Background: a drone's frame has a service hatch in its flat top plate, over fuses and power terminals. It needs a weatherproof lid that is removed for service.

Requirements, from the plate's top surface at the frame's centre:
- Hatch: from 122 ahead to 88 behind, and 128 to each side.
- M4 threads under the plate at 50 ahead and behind, 176 to each side.
- A foam seal lies between, 1 mm thick when squeezed.
- A canopy begins 140.5 ahead.
- Carrying bars, 25 thick, run 163 to each side at a height of 46. Leave at least 20 for fingers.
- The bars' feet stand 93 to 117 ahead and behind, from 172 outward. Two M6 screws from above hold each bar.
- No load but wind, rain and the washing hose; full sun.
- 400 a year.

The lid must seal a wide opening with only four screws, so it needs stiffness more than strength. I mould it in ASA, 2.5 thick, with a raised crown 42 above the plate: a shaped shell bends less than a flat sheet between its screws. ASA also keeps its colour in the sun.

A flange runs along each side, out to 185, and takes the screws at 176. Towards the ends it narrows to 168, which passes the bars' feet with 4 to spare. The front edge stops 2 from the canopy.

The shoulders fall to 17 high at 143 from the middle. That leaves about 23 between shell and carrying bar for fingers, and 30 under the bar.

The lid can't be lifted out between the bars: its flange reaches 34.5 under each of them, because the screws lie there, and the feet let it slide only 4. For service one bar is unscrewed first, with its two M6 screws; the lid then slides 40 to that side, which brings its other edge to 145, 5.5 clear of the bar that stays, and lifts off. Nobody would guess this from above, so a sunproof and washproof label, 120 x 40, on the flat of the crown gives the order: one bar off, four lid screws out, slide, lift; and the bar screwed down again before anyone carries by it.

The top has a scoop at front and rear and a niche in each flank. Creases and the flange's root are rounded by 1.3, where a sharp corner would start cracks. The edge gate is at the flange.

The part in build123d (millimetres):

```python
"""Middle cover. x points aft from the frame's centre and y to the right; z is measured from the ground, with the plate's top at 499."""

import math
from functools import cache
from build123d import *

ARM_Z = 458
CLEAR = {3: 3.4, 4: 4.5, 5: 5.5, 6: 6.6, 8: 9}
FRAME = 190  # centre to the frame's outer face
RAIL_H = 80
FRAME_TOP = ARM_Z + RAIL_H / 2
PLATE_T = 1
PLATE_TOP = FRAME_TOP + PLATE_T
FLANGE_LINE, FLANGE_SCREW = 176, 50  # the lid's screws: to each side, and ahead and behind
SHELL_WALL, SHELL_ROOT, DRAFT = 2.5, 1.3, 1.5
CANOPY_ROUND = 4
COVER_FRONT = [(80, 541), (143, 516), (150, 480)]
COVER_SIDE = [(-138, 480), (-136, 526), (-36, 543), (66, 543), (100, 516), (104, 480)]
SCOOP_W, SCOOP_TOP, SCOOP_FLOOR = 104, (-30, 543), (-98, 513)
REAR_SCOOP, COVER_NICHE = [(30, 543), (84, 520), (200, 512)], ((30, 84), 132, 508)  # a niche in each flank: from and to, its back and its floor
COVER_FLANGE = [(168, -138), (168, -88), (185, -80), (185, 80), (168, 88), (168, 104)]  # it lies under both carrying bars: one comes off before the lid, as the label on the crown says
COVER_Z = PLATE_TOP + 1
SIGNS = (1, -1)


def tan(angle):
    return math.tan(math.radians(angle))


def four(x, y):
    return [(x, y), (-x, y), (-x, -y), (x, -y)]


def across(half):
    """A half outline and its mirror image in the first coordinate."""
    return [*half, *[(-p[0], *p[1:]) for p in half[::-1]]]


def along(half):
    """A half outline and its mirror image in the second coordinate."""
    return [*half, *[(p[0], -p[1], *p[2:]) for p in half[::-1]]]


def plan(half):
    """A half outline given as (half width, x), as a whole outline in x and y."""
    return along([(p[1], p[0], *p[2:]) for p in half])


def outline(points):
    """A face through corners (x, y) or (x, y, radius)."""
    if sum(a[0] * b[1] - b[0] * a[1] for a, b in zip(points, [*points[1:], points[0]])) < 0:
        points = points[::-1]
    with BuildSketch() as s:
        Polygon(*[p[:2] for p in points], align=None)
        blend(s, *[p for p in points if len(p) > 2])
    return s.sketch


def blend(sketch, *corners):
    """Rounds the sketch's corners nearest to each (x, y, radius)."""
    for x, y, radius in corners:
        fillet(sketch.vertices().sort_by_distance((x, y, 0))[0], radius)


def prism(plane, points, inset=0, reach=600):
    """An outline drawn through both ways, less inset all round."""
    with BuildPart() as p:
        with BuildSketch(plane):
            add(outline(points))
            if inset:
                offset(amount=-inset, kind=Kind.INTERSECTION)
        extrude(amount=reach, both=True)
    return p.part


@cache
def cover_body(inset=0):
    r, (top_x, top_z), (floor_x, floor_z) = CANOPY_ROUND, SCOOP_TOP, SCOOP_FLOOR
    scoop = prism(Plane.XZ, [SCOOP_TOP, SCOOP_FLOOR, (-200, floor_z - 4), (-200, 600), (top_x, 600)], -r)
    (start, end), back, sill = COVER_NICHE
    lean = (top_z - sill) * tan(2 * DRAFT)
    with BuildPart() as p:
        add(prism(Plane.YZ, across(COVER_FRONT), r))
        add(prism(Plane.XZ, COVER_SIDE, r), mode=Mode.INTERSECT)
        flanks = prism(Plane.YZ, across([(SCOOP_W / 2 - 14, floor_z - 10), (SCOOP_W / 2 + 14, top_z + 20)]), -r)
        add([scoop & flanks, prism(Plane.XZ, [*REAR_SCOOP, (200, 600), (REAR_SCOOP[0][0], 600)], -r) & flanks], mode=Mode.SUBTRACT)
        ends = prism(Plane.XZ, [(start, sill), (end, sill), (end + lean, top_z), (start - lean, top_z)], -r)
        for s in SIGNS:
            add(ends & prism(Plane.YZ, [(s * back, sill), (s * FRAME, sill), (s * FRAME, top_z), (s * (back - lean), top_z)], -r), mode=Mode.SUBTRACT)
        offset(amount=r + SHELL_ROOT, kind=Kind.ARC)
        offset(amount=-SHELL_ROOT - inset, kind=Kind.ARC)
    return p.part


def cover_flange():
    with BuildSketch() as s:
        add(outline(plan([(w, x - 0.5 * (x < -100), 3) for w, x in COVER_FLANGE])))
        with Locations(*four(FLANGE_SCREW, FLANGE_LINE)):
            Circle(CLEAR[4] / 2, mode=Mode.SUBTRACT)
    return s.sketch


with BuildPart() as p:
    add(cover_body())
    extrude(Plane.XY.offset(COVER_Z) * cover_flange(), amount=SHELL_WALL)
    flange = p.faces().filter_by(Axis.Z).sort_by_distance((0, FLANGE_LINE, COVER_Z + SHELL_WALL))[0]
    fillet(flange.inner_wires().sort_by(SortBy.LENGTH)[-1].edges(), SHELL_ROOT)
    add(cover_body(SHELL_WALL), mode=Mode.SUBTRACT)
    split(bisect_by=Plane.XY.offset(COVER_Z))

result = p.part
```
